Lower half of a slide-in battery for a school drone, 50,000 a year. Datum: the bay's floor at the chassis' tail edge, on the centre line; distances run forward, mm.
- Cell: 25 x 37 x 7, from 7.8 to 44.8 ahead, taped down.
- Contact board: 20.8 wide, 0.8 thick, from 45.4 to 51.8 ahead, underside at height 3.3, with two 1.4 holes at ±6.7, 50.2 ahead. It takes the push of the contacts.
- Contacts: four upright blades fixed in the bay, 8.1 wide over all, from 47.6 to 51.6 ahead; they reach down to height 5.7 and enter the battery through its front.
- Upper half: meets it at height 4.9 and is joined for good.
- Bay: 28.3 wide, narrowing beyond 45 ahead to 20; it ends at 53.7.
- The tail edge is the stop. It has a notch 2.0 wide and 1.3 deep that runs 8 forward and is open in front.
- The frame closes the mouth at height 10.1, 0.3 behind the tail edge. The whole battery is 9.8 high. Put in upside down, it must stop at least 6 short of home.
- Falls of 1.5 m.

Pupils will try it upside down, so the tray has a keel, 1.2 mm wide and 1.0 mm deep, that runs in the tail's notch. Turned over, the battery stands 10.8 mm high at the keel and meets the frame's edge at 10.1 mm, about 8 mm short of home. A tab 3 mm wide behind the keel's start stops the battery against the tail when it is the right way up.

The tray is ABS, injection moulded, which welds well by ultrasound to a second half of the same plastic. Walls are 1.05 mm and the floor 0.95 mm, for a case 27.8 mm wide. A tongue 0.6 mm high on the inner half of the rim locates the upper half and takes the weld.

Four posts carry the contact board at its height, and 1.2 mm pins on the front two hold it in place. A low rib behind the cell keeps it from sliding back in a fall.

CAD program (build123d, mm):

```python
"""Battery tray. The brief's datum lies at x = 0, y = 31, z = 8.5; forward is -y, and up is +z."""

import functools
from build123d import *

DRAFT = 1.0
SIDES = (1, -1)
CHASSIS_TAIL = 31.0
LIGHT_TOP = 8.5
BAY_FLOOR = LIGHT_TOP
PACK_H, PACK_WALL, PACK_SKIN, PACK_END = 9.8, 1.05, 0.95, 34.8
KEEL_W, KEEL_H, KEEL_Y = 1.2, 1.0, 23.0
PACK = [(9.0, -22.0), (13.9, -14.4), (13.9, 24.0), (9.3, 28.0), (9.5, 33.2)]  # the half outline
PACK_SEAM, PACK_TOP = BAY_FLOOR + PACK_H / 2, BAY_FLOOR + PACK_H
STEP_H = 0.6
CELL_END = 23.2
POWER_Y = -18.2
POWER_SOCKET = (11.0, 5.2, 4.6)
POWER_WINDOW = POWER_SOCKET[0] - 1.0
BOARD_T = 0.8
PACK_BOARD_Z = PACK_TOP - PACK_SKIN - 0.15 - POWER_SOCKET[2] - BOARD_T
PACK_POSTS, PACK_PIN_D = [(s * x, y) for x, y in ((6.7, -19.2), (9.4, -15.4)) for s in SIDES], 1.2
LOW = (Align.CENTER, Align.CENTER, Align.MIN)


def level(z):
    return Plane.XY.offset(z)


def flipped(points):
    return [(-x, z) for x, z in points[::-1]]


def pack_outline(inset):
    with BuildSketch() as plan:
        with BuildLine():
            Polyline(*flipped(PACK), *PACK)
            ThreePointArc(PACK[-1], (0, PACK_END), flipped(PACK)[0])
        make_face()
        offset(amount=-inset, kind=Kind.INTERSECTION) if inset else None
        fillet(plan.vertices(), 1.6 - inset)
    return plan.sketch.face()


def pack_tub(way, inset=0.0):
    """One half of the battery case as a solid, or with an inset the room in it; way is 1 for the upper half."""
    with BuildPart() as tub:
        extrude(Pos(0, 0, PACK_SEAM) * pack_outline(inset), amount=PACK_H / 2 - min(inset, PACK_SKIN), dir=(0, 0, way))
        draft([f for f in tub.faces() if abs(f.normal_at().Z) < 0.1], Plane((0, 0, PACK_SEAM), z_dir=(0, 0, way)), DRAFT)
        if not inset:
            chamfer(tub.edges().group_by(Axis.Z)[-1 if way > 0 else 0], 0.5)
    return tub.part


def pack_step(play, height=STEP_H):
    """The tongue on the lower half's rim, or with play the rebate for it."""
    with BuildPart() as step:
        extrude(Pos(0, 0, PACK_SEAM) * pack_outline(PACK_WALL / 2 - play), amount=height, dir=(0, 0, 1))
        if not play:
            extrude(Pos(0, 0, PACK_SEAM) * pack_outline(PACK_WALL), amount=1, dir=(0, 0, 1), mode=Mode.SUBTRACT)
    return step.part


def pack_grips(way):
    with BuildPart() as grips:
        with Locations(*[(s * (PACK[-1][0] - 0.35), y, PACK_SEAM) for s in SIDES for y in (29.7, 31.2)]):
            Cone(0.6, 0.45, PACK_H / 2 - 1, align=LOW, rotation=(90 - 90 * way, 0, 0))
    return grips.part


def power_window():
    """The opening through which the blades come in, from the seam upward; in the tray it cuts only the tongue."""
    with BuildPart() as window:
        with BuildSketch(level(PACK_SEAM)):
            with Locations((0, POWER_Y + POWER_SOCKET[1] / 2 - 0.2)):
                RectangleRounded(POWER_WINDOW, 2 * POWER_SOCKET[1], 0.5, align=(Align.CENTER, Align.MAX))
        extrude(amount=PACK_H, taper=-0.6)
    return window.part


@functools.cache
def make_battery_tray():
    with BuildPart() as tray:
        add([pack_tub(-1), pack_grips(-1)])
        add(pack_tub(-1, PACK_WALL), mode=Mode.SUBTRACT)
        add(pack_step(0))
        add(power_window(), mode=Mode.SUBTRACT)
        with BuildSketch(level(BAY_FLOOR + 0.5)):  # the tab that stops against the chassis' tail
            with Locations((0, CHASSIS_TAIL + 1.05)):
                RectangleRounded(3.0, 2.1, 0.5)
        extrude(amount=-2.3, taper=DRAFT)
        with Locations((0, KEEL_Y, BAY_FLOOR - KEEL_H)):  # a keel that stops an upturned battery short of the blades
            Box(KEEL_W, CHASSIS_TAIL + 0.5 - KEEL_Y, KEEL_H + 0.3, align=(Align.CENTER, Align.MIN, Align.MIN))
        with BuildSketch(level(PACK_BOARD_Z)):  # posts under the socket's board, and a rib behind the cell
            with Locations(*PACK_POSTS):
                Circle(1.0)
        extrude(amount=BAY_FLOOR + 0.5 - PACK_BOARD_Z, taper=-0.6)
        with Locations(*[(x, y, PACK_BOARD_Z) for x, y in PACK_POSTS[:2]]):
            Cone(PACK_PIN_D / 2, PACK_PIN_D / 2 - 0.05, BOARD_T + 0.4, align=LOW)
        with BuildSketch(level(PACK_SEAM - 1)):
            with Locations((0, CELL_END + 1)):
                Rectangle(12, PACK_WALL)
        extrude(amount=BAY_FLOOR + 0.5 - PACK_SEAM + 1, taper=-0.6)
    return tray.part


result = make_battery_tray()
```
